Please design the plain longitudinal beam of a robot floor track's bed. It carries a guide rail along its top. Heights are from the top of the support lugs under it, which stand no more than 800 mm apart. The rail's base lies 185 mm up, on a solid pad that needs at least 30 mm of that height and a flat at least 64 mm wide. At each support a cross member, 76 mm wide and 102 mm high, is welded to the beam's inner side, with its top 127 mm up. End fittings close the beam; the distance between them is 2,764 mm. One of them has a 20 mm vent hole, which stays open during welding and stress relief. A sheet trough stands 91 mm inboard of the rail's centreline. The worst load is 32 kN down at mid-span when the robot makes an emergency stop, and the rail should then sag less than 0.2 mm. The welded bed is stress-relieved. Dry hall. We need 120 a year.

Stiffness decides this part, since the stress is low. I take square tube, 152.4 mm with a 6.35 mm wall, in S235, which welds readily.

- Sag, as a simple span: 32,000 x 800³ / (48 x 210,000 x 12.6 million) = 0.13 mm in bending. Shear in the two side walls adds 32,000 x 800 / (4 x 81,000 x 1,935 mm²) = 0.04 mm, which makes 0.17 mm. A 101.6 mm tube of the same wall would sag about 0.54 mm.
- Stress: 6.4 kN m / 166,000 mm³ = 39 MPa.

The height leaves 32.6 mm for the pad. The corners have a 12.7 mm radius, so the top keeps a flat of 127 mm, with room for the pad's welds on both sides. The flat side takes the cross members with a square cut.

The beam is sawn to 2,763.95 mm and has no holes. Everything that needs a thread or a true face is welded on and machined afterwards, so the tube's own straightness does not set the rail's.

The part in CadQuery (millimetres):

```python
"""Beam, along y from one end; z = 0 is its mid-height, 76.2 above the top of the lugs."""

import cadquery as cq

PLATE = 19.05
SECTION = 2800
BEAM = 152.4
BEAM_WALL = 6.35
SPLICE_T = 17  # faced after welding, square to the rail seats
BEAM_R, BEAM_L = 2 * BEAM_WALL, SECTION - PLATE - SPLICE_T

bore = (
    cq.Workplane("XZ")
    .rect(BEAM - 2 * BEAM_WALL, BEAM - 2 * BEAM_WALL)
    .extrude(-BEAM_L)
    .edges("|Y")
    .fillet(BEAM_R - BEAM_WALL)
)
beam = (
    cq.Workplane("XZ")
    .rect(BEAM, BEAM)
    .extrude(-BEAM_L)
    .edges("|Y")
    .fillet(BEAM_R)
    .cut(bore)
)

result = beam
```
